At the mouth of a pool robot's basket, a turning paddle sweeps floating leaves in and must not let them drift back out. You are designing that paddle.

Datum: the middle of its axis, which lies across the boat. The water surface is 16 mm below the axis with the basket empty and may rise to the axis when it is full. Bearing bushes end 104.2 mm to each side. Separate journals come in through them; each ends in a 7.2 mm stub with a flat 2.7 from the axis, reaching in to 94.3, with a hole for a 2.9 x 25 mm screw. The basket's mouth is 205 wide, and the bay's front wall is 52 ahead.

One stub drives at 102 rpm with up to 0.14 N m, and 0.5 N m if a twig jams it. Chlorine, salt, some sun. 20,000 a year.

Four vanes of 45 mm reach stay 7 mm clear of the front wall. In the worst position two vanes stand at 45 degrees, 32 mm below the axis, so they still dip 16 mm. The surface is never open behind the leaves. Over 200 mm of length they fill the 205 mm mouth.

ABS is stiff and cheap, and little load reaches it. The vanes taper from 2.8 mm at the axis to 1.8 mm at the tip. They are the roller's whole body, with no tube in the middle, so the mould parts on two of them and needs slides only for the ends.

Short hubs, about 12 mm thick, end 103.5 mm out, 0.7 mm short of the bushes. Each has a D-shaped socket for the stub and a pilot for its screw. At 0.5 N m the flat presses with 3 x 500 / (2.4² x 9.2) = 28 MPa, which ABS stands for a short jam.

CAD program (CadQuery, mm):

```python
"""Roller."""

import math
import cadquery as cq

RIB_DRAFT = 0.6
PILOT = 2.3
ROLLER_D = 90
ROLLER_HALF = 103.5
VANE_HALF = 100
STUB_TIP = 7.2
STUB_FLAT = 2.7
STUB_END = 94.3


def lean(length, draft):
    return length * math.tan(math.radians(draft))


def lathe(points):
    """A solid of revolution about x from its half section (place along the axis, radius)."""
    return cq.Workplane("XY").polyline(points).close().revolve(360, (0, 0, 0), (1, 0, 0))


def pilot(x, depth=10.0, d=PILOT):
    """The hole for a thread-forming screw, with its lead-in."""
    r = d / 2 + 0.05
    lead = 0.35 / (1 - lean(1, RIB_DRAFT))  # where the lead-in runs into the hole
    return lathe([
        (x, 0),
        (x, d / 2 + 0.4),
        (x - lead, d / 2 + 0.4 - lead),
        (x - depth, r - lean(depth, RIB_DRAFT)),
        (x - depth, 0),
    ])


def d_socket(x, d, flat, length, draft):
    """Round with one flat, flat from its axis, which looks up."""
    socket = lathe([(x, 0), (x, d / 2), (x + length, d / 2 + lean(length, draft)), (x + length, 0)])
    above = (
        cq.Workplane("XZ")
        .polyline([
            (x - 1, flat - lean(1, draft)),
            (x + length + 1, flat + lean(length + 1, draft)),
            (x + length + 1, flat + d),
            (x - 1, flat + d),
        ])
        .close()
        .extrude(d, both=True)
    )
    return socket.cut(above)


def roller_blank():
    vanes = (
        cq.Workplane("YZ")
        .workplane(offset=-VANE_HALF)
        .polyline([
            (-ROLLER_D / 2, -0.9), (0, -1.4), (ROLLER_D / 2, -0.9),
            (ROLLER_D / 2, 0.9), (0, 1.4), (-ROLLER_D / 2, 0.9),
        ])
        .close()
        .extrude(2 * VANE_HALF)
    )
    stub = lathe([
        (STUB_END - 11, 0),
        (STUB_END - 10.7, 3),
        (STUB_END - 3, 3.6),
        (STUB_END - 1.5, 6.2),
        (ROLLER_HALF, 6.2),
        (ROLLER_HALF, 0),
    ])
    return (
        vanes
        .union(vanes.rotate((0, 0, 0), (1, 0, 0), 90))
        .union(stub)
        .union(stub.mirror("YZ"))
    )


blank = roller_blank()
socket = d_socket(STUB_END, STUB_TIP + 0.1, STUB_FLAT + 0.05, 12, 1.5)
screw = pilot(STUB_END, 9)

result = (
    blank
    .cut(socket)
    .cut(screw)
    .cut(socket.mirror("YZ"))
    .cut(screw.mirror("YZ"))
)
```
